The wet bay of our solvent cabinet empties through a 2 in elbow under its floor, and the customer's drain pipe screws on behind the cabinet. Please design the piece between the two.

Measure from the cabinet's back face and from the floor.
- **Elbow:** 304 stainless, 60.3 mm outside, 52.5 mm bore. Its mouth faces rearward, 5 mm inside the back face, axis 50.5 mm up.
- **Site connection:** male 2 in NPT, axis at most 51 mm up.
- **Room:** an arch in the back wall is 101 mm high. Tube fittings above stand out 110 mm; stay within that.

It carries leaks of up to 5 L of isopropanol or PGMEA, without pressure, at 15 to 40 °C. The fitter needs somewhere to hold it against his wrench, so that the elbow is not twisted. We build 60 a year.

This is a short pipe that joins an elbow to a 2 in NPT fitting and takes the fitter's wrench.

- **Material and process:** 2 in pipe in 304, the elbow's own steel, so the two weld together. It is sawn, turned to the taper and threaded.
- **Section:** 60.3 outside and 52.5 bore match the elbow, so no step holds liquid back at the joint.
- **Length:** 64 mm. It starts 5 mm inside the back face and so stands out 59 mm. The last 20 mm are thread. That leaves 39 mm of plain pipe behind the cabinet for a second wrench.
- **Tip:** it tapers 1 in 16 over the last 14.4 mm, down to 59.4, so the thread tightens as NPT should. A 1.5 mm chamfer starts the fitting.
- **Height:** the pipe's top is at 50.5 + 30.15 = 80.7 mm, 20 mm under the arch.

The part in CadQuery (millimetres):

```python
"""Drain nipple. Its axis is Z: z = 0 is the end welded to the elbow, 5 mm inside the cabinet's back face, and +z points rearward."""

import cadquery as cq

DRAIN_D = 60.3
DRAIN_BORE = 52.5
DRAIN_L = 64
DRAIN_TIP_D = 59.4
DRAIN_TAPER = 16
TIP_CHAMFER = 1.5

cone = (DRAIN_D - DRAIN_TIP_D) * DRAIN_TAPER

# Profile of (radius, z), revolved about Z
result = (
    cq.Workplane("XZ")
    .polyline(
        [
            (DRAIN_BORE / 2, 0),
            (DRAIN_D / 2, 0),
            (DRAIN_D / 2, DRAIN_L - cone),
            (DRAIN_TIP_D / 2 + TIP_CHAMFER / DRAIN_TAPER / 2, DRAIN_L - TIP_CHAMFER),
            (DRAIN_TIP_D / 2 - TIP_CHAMFER, DRAIN_L),
            (DRAIN_BORE / 2, DRAIN_L),
        ]
    )
    .close()
    .revolve(360, (0, 0, 0), (0, 1, 0))
)
```
